We need a tyre for a small indoor robot that runs on smooth, dusty floors and has to steer by its two driven wheels alone. Pupils should be able to change it by hand, without glue.

The plastic rim has a seat of 48.6 mm between two flanges, 52 mm across and 22.4 mm apart. The finished wheel must measure 65 mm over the tread, since speed and ride height depend on it. A metal side plate stands 16 mm inward from the tyre's middle plane, with screw heads 1.65 mm high on it.

Each wheel carries 5 N at 300 rpm, and the drive can push with up to 0.08 N m. Make 4,000 a year, plus spares.

Grip on a smooth floor decides the material: natural rubber, pressed in a mould. The drive pushes with at most 0.08 / 0.0325 = 2.5 N under a load of 5 N, so the tyre needs a friction of 0.5 not to slip.

It has to hold without glue, so the beads are moulded at 47 mm and stretch 3.4% on the 48.6 mm seat. Getting them over the flange takes 11%, which hands can manage. They fill the 22.4 mm between the flanges and can't wander.

Between two 2.9 mm beads the tyre is hollow, so it gives a little under a light robot and saves rubber. The tread wall is 2.9 mm, with grooves about 1 mm deep. Five rings, 28 chevron cuts and 28 notches round each shoulder divide it into six rows of blocks, which leave dust somewhere to go. At 26 mm wide it stays 3 mm from the plate and clears the screw heads.

The part in FreeCAD (millimetres):

```python
"""Tyre."""

import math
import FreeCAD as App
import Part
from FreeCAD import Vector

WHEEL_D = 65
WHEEL_W = 26
RIM_D = 52
RIM_W = 25.4
RIM_FLANGE = 1.5
TYRE_WALL, TREAD_DEPTH, TREAD_BLOCKS, GROOVE_W = 2.9, 0.9, 28, 1
TREAD_GROOVES, TREAD_SLANT = (0, 4, 8), 15
BEAD_D = 47  # as moulded; stretched on the barrel
SIDES = (-1, 1)
ORIGIN, AXIS = Vector(0, 0, 0), Vector(0, 0, 1)


def half_section(points):
    """A half section (radius, z) to revolve about z; a third number rounds that corner."""
    places = [Vector(p[0], 0, p[1]) for p in points]
    corners = []
    for i, (point, place) in enumerate(zip(points, places)):
        if len(point) == 2:
            corners.append([place])
            continue
        radius = point[2]
        back = (places[i - 1] - place).normalize()
        ahead = (places[(i + 1) % len(places)] - place).normalize()
        half = back.getAngle(ahead) / 2
        reach = radius / math.tan(half)
        middle = (back + ahead).normalize() * (radius / math.sin(half) - radius)
        corners.append([place + back * reach, place + middle, place + ahead * reach])
    edges = []
    for last, corner in zip(corners[-1:] + corners[:-1], corners):
        edges.append(Part.makeLine(last[-1], corner[0]))
        if len(corner) == 3:
            edges.append(Part.Arc(*corner).toShape())
    return Part.Face(Part.Wire(edges))


tread, side, bead, seat = WHEEL_D / 2, WHEEL_W / 2, RIM_W / 2 - RIM_FLANGE, BEAD_D / 2
groove_r, shoulder = tread - TREAD_DEPTH, TREAD_GROOVES[-1]

# a chevron across the four middle rows
rise = shoulder * math.tan(math.radians(TREAD_SLANT))
chevron = [(0, 0), (rise, shoulder), (rise - GROOVE_W, shoulder), (-GROOVE_W, 0), (rise - GROOVE_W, -shoulder), (rise, -shoulder), (0, 0)]
profile = Part.Face(Part.makePolygon([Vector(groove_r, y, z) for y, z in chevron]))
grooves = [profile.extrude(Vector(2 * TREAD_DEPTH, 0, 0))]

# notches round both shoulders, half a block on
notch = [(groove_r, shoulder), (tread + 1, shoulder), (tread + 1, side), (groove_r - 0.4, side), (groove_r, shoulder)]
for way in SIDES:
    profile = Part.Face(Part.makePolygon([Vector(r, -0.7 * GROOVE_W, way * z) for r, z in notch]))
    block = profile.extrude(Vector(0, 1.4 * GROOVE_W, 0))
    grooves.append(block.rotated(ORIGIN, AXIS, 180 / TREAD_BLOCKS))

outside = [(seat, bead), (RIM_D / 2 + 0.6, bead), (RIM_D / 2 + 1.8, side, 1.5), (tread - 0.4, side, 2.6), (tread, shoulder)]
inside = [(tread - TYRE_WALL, side - TYRE_WALL, 1.2), (RIM_D / 2 + 1.6, side - TYRE_WALL), (RIM_D / 2, bead - TYRE_WALL), (seat, bead - TYRE_WALL)]
other = lambda points: [(r, -z, *corner) for r, z, *corner in points[::-1]]
tyre = half_section(outside + other(outside) + other(inside) + inside).revolve(ORIGIN, AXIS, 360)

rings = []
for z in sorted({way * z for z in TREAD_GROOVES for way in SIDES}):
    base = Vector(0, 0, z - GROOVE_W / 2)
    outer = Part.makeCylinder(tread + TREAD_DEPTH + 0.1, GROOVE_W, base)
    rings.append(outer.cut(Part.makeCylinder(tread - TREAD_DEPTH - 0.1, GROOVE_W, base)))
tyre = tyre.cut(rings)

tyre = tyre.cut([g.rotated(ORIGIN, AXIS, i * 360 / TREAD_BLOCKS) for i in range(TREAD_BLOCKS) for g in grooves])

result = tyre.removeSplitter()
Part.show(result)
```
